Gripper users plug their air and signals into the top of a robot's forearm. This plate carries the connectors. Heights are above the forearm's axis, widths from its middle plane.

- It closes the upright front of a cast hood, 74 mm wide at its foot and narrowing above 45.5 mm to about 51 mm at its top, 56.5 mm up. Two bosses behind it, 28.5 mm to each side and 49.3 mm up, can take small screws.
- A floor runs forward from the hood at 37.5 mm. It lies between two steps of the casting, 66 mm apart, which rise to 42 mm.
- One nine-pin D-sub socket mounts from behind: cut-out 20.5 by 11.4 mm, posts 25 mm apart with M3 threads. The user's plug has a hood 33 mm wide and 16 mm high.
- Four air fittings with M5 shanks, 8 mm across in front, clamp the sheet.
- Plugs are pulled by hand, and the surface is often touched.
- Yearly quantity 1,000.

Room for the plug decides the layout. I centre the socket at 46.5 mm, so the plug's hood clears the floor by 1 mm. The inner air fittings stand 43 mm apart. With 8 mm bodies they leave 35 mm, 1 mm more than the plug on each side. The outer two go lower, 28.5 mm to each side and 42.8 mm up, under the screws.

A flat plate with only through holes suits laser cutting. The cut leaves sharp edges where hands pull the plugs, so I have all edges, those of the openings too, deburred and broken by 0.2 to 0.3 mm after cutting. A note in the program says so and must go on the drawing too; the solid keeps the square edges that the laser cuts. I use 1.5 mm stainless steel 304, left bare, because paint would wear off around the plugs. The plate is 65.4 mm wide and 18 mm high, inside the hood's outline and 0.3 mm clear of the step on each side.

Between the D-shaped cut-out and the post holes only about 1.2 mm of metal would remain. That is thinner than the sheet, and the web would do no work, so I run the post holes into the cut-out as one opening. The screw holes leave 1.3 mm to the sloping edges, which a laser can still cut.

The air holes are 5.2 mm, so the M5 shanks pass and their bodies clamp the sheet. Two M2.5 screws hold the plate to the bosses.

CAD program (FreeCAD, mm):

```python
"""Port plate, drawn lying flat: x runs across the forearm, y up from its axis, z forward from the hood."""

import math
import FreeCAD as App
import Part
from FreeCAD import Vector

CLEAR = {2.5: 2.9, 3: 3.4, 4: 4.5, 5: 5.5, 8: 9}
CLOSE = {3: 3.2, 4: 4.3}  # closer holes, for the socket's posts
HOOD_TOP = 56.5
HOOD_HALF = (25.5, 37)
TROUGH_FLOOR = 37.5
AIR_PORTS, USER_PORT = [(-28.5, 42.8), (-21.5, 49.5), (21.5, 49.5), (28.5, 42.8)], 46.5  # a nine-pin plug's hood, 33 x 16, passes between the fittings
PORT_SCREWS = [(-28.5, 49.3), (28.5, 49.3)]
SHEET = 1.5
DSUB_POSTS = 12.5
DSUB_CUT = (20.5, 11.4)
DSUB_SLANT = 10


def rounded(corners):
    """The closed wire of a polygon whose corners (x, y, radius) are rounded."""
    arcs = []
    for a, b, c in zip(corners[-1:] + corners, corners, corners[1:] + corners[:1]):
        corner = Vector(b[0], b[1], 0)
        into = (corner - Vector(a[0], a[1], 0)).normalize()
        away = (Vector(c[0], c[1], 0) - corner).normalize()
        r, half_turn = b[2], into.getAngle(away) / 2
        reach = r * math.tan(half_turn)
        middle = corner + (away - into).normalize() * (r / math.cos(half_turn) - r)
        arcs.append((corner - into * reach, middle, corner + away * reach))
    edges = []
    for this, following in zip(arcs, arcs[1:] + arcs[:1]):
        edges += [Part.Arc(*this).toShape(), Part.LineSegment(this[2], following[0]).toShape()]
    return Part.Wire(edges)


def mirrored(half):
    return rounded([*half, *((-x, y, r) for x, y, r in half[::-1])])


def plate(outline, thick):
    return Part.Face(outline).extrude(Vector(0, 0, thick))


def holes(places, d):
    return [Part.makeCylinder(d / 2, SHEET, Vector(x, y, 0)) for x, y in places]


def dsub_side(size, *heights):
    """Places on the slanted side of a D, whose size is taken over its round corners."""
    wide, high = size
    return [(wide / 2 + (y - high / 2 + 2.3) * math.tan(math.radians(DSUB_SLANT)), y) for y in (-high / 2, *heights, high / 2)]


def dsub_opening(centre):
    """The holes for the posts run into the D, since the webs would be thinner than the sheet."""
    low, under, over, high = dsub_side(DSUB_CUT, -CLOSE[3] / 2, CLOSE[3] / 2)
    ear = [(DSUB_POSTS + CLOSE[3] / 2, y, 1.5) for _, y in (under, over)]
    opening = mirrored([(*low, 2.5), (*under, 0.8), *ear, (*over, 0.8), (*high, 2.5)])
    return plate(opening, SHEET).translated(Vector(*centre, 0))


AIR_HOLE = 5.2
PORT_FACE = [(HOOD_HALF[1] - 4.3, TROUGH_FLOOR + 0.5, 3), (HOOD_HALF[1] - 4.3, 49, 4), (HOOD_HALF[0], HOOD_TOP - 0.5, 9)]

# Drawn as cut; all edges are then deburred and broken by 0.2 to 0.3.
openings = [dsub_opening((0, USER_PORT)), *holes(AIR_PORTS, AIR_HOLE), *holes(PORT_SCREWS, CLEAR[2.5])]

result = plate(mirrored(PORT_FACE), SHEET).cut(openings)
Part.show(result)
```
